This shaft passes through the coater's lid and carries a baffle on a bent arm, which is swung by hand through 54°.

Heights are from the mouth of the lid's port. The shaft turns in a bronze gland with a 6 mm bore from −9 to 44. A 6 × 2 mm O-ring seals on it at about −10. The port ends at −52, and a 0.7 mm retaining clip for a 5 mm groove goes directly beneath. Arm and hub lie from −72 to −54; the hub is bored 6 mm, with an M4 set screw at −57.5. A hand sleeve, also bored 6 mm, ends at 75 and has its set screw at 48.

Arm and baffle weigh 0.4 kg, with their centre 125 mm off the axis. If the hub's screw works loose, they must not drop. High vacuum below, room air above. Make 40 a year.

The O-ring needs a smooth, round surface, and the gland a close fit. So this is 304 rod, ground to 5.95 mm, which leaves 0.05 mm in the 6 mm bores. Every flat and groove lies well away from the seal.

The hanging weight bends the shaft with 0.4 × 9.81 × 125 = 490 N mm. The weakest place is the clip's groove, 5 mm across, with 490 / (π × 5³ / 32) = 40 MPa. That is about a fifth of the yield of 304. The groove is 0.8 mm wide and starts 0.05 mm below the port, so the shaft can hardly rise.

The hub's flat is 7 mm long and closed at both ends. A loosened screw then catches on its end, and the baffle stays up. The sleeve's flat is cut less deep and runs up to height 75.

Above that the shaft is turned down to a tip of 3 mm, 19 mm long. Total length is 166 mm.

The model, in CadQuery:

```python
"""Baffle shaft."""

import cadquery as cq

FEED_LONG = 52
SHAFT_D = 6
SHAFT_PLAY = 0.05
SLEEVE_SCREW = 48
BAFFLE_FEED_Z = 366
HUB_SCREW_Z = 11.5
HUB_FLAT = 2
BAFFLE_SLEEVE_TOP = 75
TIP_D = 3
TIP_LONG = 19
ARM_LOW = 294
ARM_T = 3


def block(x0, x1, y0, y1, z0, z1):
    return cq.Workplane("XY", origin=(x0, y0, z0)).box(x1 - x0, y1 - y0, z1 - z0, centered=False)


def feed_shaft(low, top, clip):
    """Ground rod with a clip groove under the port and a flat for the sleeve's set screw."""
    shaft = cq.Workplane("XY", origin=(0, 0, low)).circle((SHAFT_D - SHAFT_PLAY) / 2).extrude(top - low)
    groove = cq.Workplane("XY", origin=(0, 0, -clip - 0.85)).circle(4).circle(2.5).extrude(0.8)
    return shaft.cut(groove).cut(block(2.5, 4, -3, 3, SLEEVE_SCREW - 3, top))


def hub_flat(low, top):
    """The flat for the set screw of a hub that stands between two heights; its ends keep a loosened hub on the shaft."""
    return block(HUB_FLAT, 4, -3, 3, low + HUB_SCREW_Z - 2, top + HUB_SCREW_Z + 2)


hub, top = ARM_LOW + ARM_T - BAFFLE_FEED_Z, BAFFLE_SLEEVE_TOP + TIP_LONG
tip = (
    cq.Workplane("XY", origin=(0, 0, BAFFLE_SLEEVE_TOP))
    .circle(TIP_D / 2)
    .extrude(top - BAFFLE_SLEEVE_TOP)
    .faces(">Z")
    .edges()
    .chamfer(0.5)
)

result = (
    feed_shaft(hub - ARM_T, BAFFLE_SLEEVE_TOP, FEED_LONG)
    .cut(hub_flat(hub - 1.5, hub + 1.5))
    .union(tip)
)
```
